It closes the rear of a machine base that contains mains, and carries the connections. 200 a year.

Datum: x from the middle, z from the bench; the panel lies on the frame's rear face, which is 770 mm wide over its sides, from z 25 to 190.
- Frame: M4 threads at x ±377, z 35 and 185, and x ±200, z 39.
- Mains inlet, 28 × 32 mm hole, at (−270, 100); gauge, 30 × 30 mm, at (240, 70); both clip into a 1.5 mm wall.
- Threaded necks: three of 16 mm at x 180, z 75, 110, 145; 20 mm at (240, 125); 14 mm at (300, 125).
- Fan, 80 mm, behind (90, 105): M4 on a 71.5 square; it must blow through, with fingers kept out.
- Computer ports behind, 160 × 24 mm, centred at (−195, 60); the computer's case, 180 mm wide and up to z 75, stands 7.5 mm behind the panel.
- Protective earth to an M4 stud at (−315, 100).

All connections sit in one plane, and the clip-in parts want a 1.5 mm wall. That makes this a flat sheet: DC01 steel, 770 × 165 × 1.5 mm, cut by laser. Steel is cheap and stiff enough here, with the frame screwed to it near all four corners and twice along the lower edge.

The threaded necks get holes 0.3 mm over their size. The fan's guard is cut into the sheet itself, which saves a part: nine slots, 5 mm wide, 8 mm apart, within a 78 mm circle. They open about 2,700 mm² and are too narrow for a finger. One window, 160 × 24 mm, serves all the computer's ports. The computer's case covers it from behind, and the 7.5 mm gap between them is too narrow for a finger to reach the mains.

Powder coat protects the steel. It also insulates, so the earth point is masked and stays bare, and the stud is pressed into a 4 mm hole there.

The part in OpenSCAD (millimetres):

```openscad
// Rear panel. Drawn flat: its y is the height above the bench.

$fn = 96;

CLEAR_M4 = 4.5;
BASE_W = 770;
DECK_Z = 190;
FOOT_H = 25;
SIDE_X = BASE_W / 2;
SIDE_TOP_T = 10;
SIDE_PORTS = [[-8, FOOT_H + 10], [-8, DECK_Z - SIDE_TOP_T / 2]];  // screw ports for the rear panel
SHEET_T = 1.5;
TRAY_LIP_NUTS = [for (x = [-200, 200]) [x, FOOT_H + 14]];
PC_AT = [-195, 270];
PANEL_EARTH_AT = [-315, 100];
INLET_AT = [-270, 100];
INLET_HOLE = [28, 32];
PC_WINDOW_AT = [PC_AT[0], 60];
PC_WINDOW = [160, 24];
FAN_AT = [90, 105];
FAN_HOLES = 71.5;
SOCKET_AT = [for (z = [75, 110, 145]) [180, z]];
SOCKET_D = 16;
REGULATOR_AT = [240, 125];
REGULATOR_D = 20;
GAUGE_AT = [240, 70];
GAUGE_HOLE = [30, 30];
AIR_INLET_AT = [300, 125];
AIR_INLET_D = 14;

function grid(dx, dy, at = [0, 0]) =
    [for (i = [-1, 1], j = [-1, 1]) at + [i * dx / 2, j * dy / 2]];

REAR_SCREWS = concat(
    [for (s = [-1, 1], p = SIDE_PORTS) [s * (SIDE_X + p[0]), p[1]]],
    TRAY_LIP_NUTS
);

module rounded_rectangle(size, r) {
    offset(r = r)
        square([size[0] - 2 * r, size[1] - 2 * r], center = true);
}

module slot(length, width) {
    hull()
        for (s = [-1, 1])
            translate([s * (length - width) / 2, 0])
                circle(d = width);
}

module holes(points, d) {
    for (p = points)
        translate(p)
            circle(d = d);
}

linear_extrude(height = SHEET_T)
    difference() {
        translate([0, (DECK_Z + FOOT_H) / 2])
            rounded_rectangle([BASE_W, DECK_Z - FOOT_H], 2);

        holes(concat(REAR_SCREWS, grid(FAN_HOLES, FAN_HOLES, FAN_AT)), CLEAR_M4);
        holes(SOCKET_AT, SOCKET_D + 0.3);
        holes([REGULATOR_AT], REGULATOR_D + 0.3);
        holes([AIR_INLET_AT], AIR_INLET_D + 0.3);
        holes([PANEL_EARTH_AT], 4);

        translate(INLET_AT)
            rounded_rectangle(INLET_HOLE, 2.2);
        translate(GAUGE_AT)
            rounded_rectangle(GAUGE_HOLE, 2.2);
        translate(PC_WINDOW_AT)
            rounded_rectangle(PC_WINDOW, 3);

        // fan grille
        for (k = [-4:4])
            translate(FAN_AT + [0, 8 * k])
                slot(2 * round(sqrt(pow(38, 2) - pow(8 * k, 2))), 5);
    }
```
